Waste resist and solvent leave a spin coater's lift-out bowl through a loose spout, and this part takes them through the aluminium deck into a 316L drain tube of 20 mm outside and 17 mm bore, which comes straight up from below. Heights count from the deck's underside: the deck has a 28 mm bore and, 19 mm to either side of it, M4 threads from below; its tray floor lies at 15 mm and its kerb at 20 mm, and a spill in the tray must run over the kerb before it gets into the drain or the cabinet. The spout is 20 mm across with its tip at 15 mm, in a pocket of the bowl 30 mm wide that reaches up to 24 mm, and under the deck a housing stands 26 mm from the drain's axis; 200 are needed a year.

The bowl is only set down, so its spout hangs in an open cup instead of a seal. The cup is 22 mm wide, which leaves 1 mm round the spout, and its floor lies 1 mm below the spout's tip. Its lip stands at 23 mm, 3 mm above the kerb, so a spill leaves over the kerb first. The 27.8 mm nose clears the bowl's pocket by 1.1 mm all round and 1 mm above.

An O-ring 24 × 2.5 in a groove round the nose seals the deck's bore, squeezed 20%. A 48 mm flange, 5 mm thick, takes the two M4 screws and passes the housing with 2 mm to spare.

Below, the tube enters a seat 5 mm deep and is welded. The collar there has a 1.9 mm wall, close to the tube's 1.5 mm, so both heat alike. 

316L stands the solvents and stays corrosion resistant after welding. The part is round, so it is turned from bar.

CAD program (OpenSCAD, mm):

```openscad
// Drain socket.

$fn = 96;

SEAL_GROOVE = 3.15;
CLEAR_4 = 4.5;
SOCKET_D = 48;
SOCKET_T = 5;
SOCKET_NOSE = 27.8;
SOCKET_H = 23;
SOCKET_COLLAR = 10;
COLLAR_D = 24;
SOCKET_PITCH = 38;
CUP_D = 22;
CUP_H = 9;
CUP_CONE = 2.5;
// for an O-ring 24 x 2.5 in the deck's bore
SOCKET_GLAND_D = 24;
SOCKET_GLAND_Z = 7;
TUBE_SEAT = 20.2;
TUBE_IN = 5;
TUBE_D = 20;
TUBE_WALL = 1.5;
TUBE_BORE = TUBE_D - 2 * TUBE_WALL;
NOSE_CHAMFER = 0.8;
eps = 0.01;

module socket_body() {
    gland_low = SOCKET_GLAND_Z - SEAL_GROOVE / 2;
    gland_high = SOCKET_GLAND_Z + SEAL_GROOVE / 2;

    rotate_extrude()
        polygon([
            // outside, from the collar up to the nose
            [COLLAR_D / 2, -SOCKET_COLLAR],
            [COLLAR_D / 2, -SOCKET_T],
            [SOCKET_D / 2, -SOCKET_T],
            [SOCKET_D / 2, 0],
            [SOCKET_NOSE / 2, 0],
            [SOCKET_NOSE / 2, gland_low],
            [SOCKET_GLAND_D / 2, gland_low],
            [SOCKET_GLAND_D / 2, gland_high],
            [SOCKET_NOSE / 2, gland_high],
            [SOCKET_NOSE / 2, SOCKET_H - NOSE_CHAMFER],
            [SOCKET_NOSE / 2 - NOSE_CHAMFER, SOCKET_H],
            // inside, from the cup down to the tube's seat
            [CUP_D / 2, SOCKET_H],
            [CUP_D / 2, SOCKET_H - CUP_H],
            [TUBE_BORE / 2, SOCKET_H - CUP_H - CUP_CONE],
            [TUBE_BORE / 2, TUBE_IN - SOCKET_COLLAR],
            [TUBE_SEAT / 2, TUBE_IN - SOCKET_COLLAR],
            [TUBE_SEAT / 2, -SOCKET_COLLAR]
        ]);
}

difference() {
    socket_body();
    for (s = [-1, 1])
        translate([s * SOCKET_PITCH / 2, 0, -SOCKET_T - eps])
            cylinder(d = CLEAR_4, h = SOCKET_T + 2 * eps);
}
```
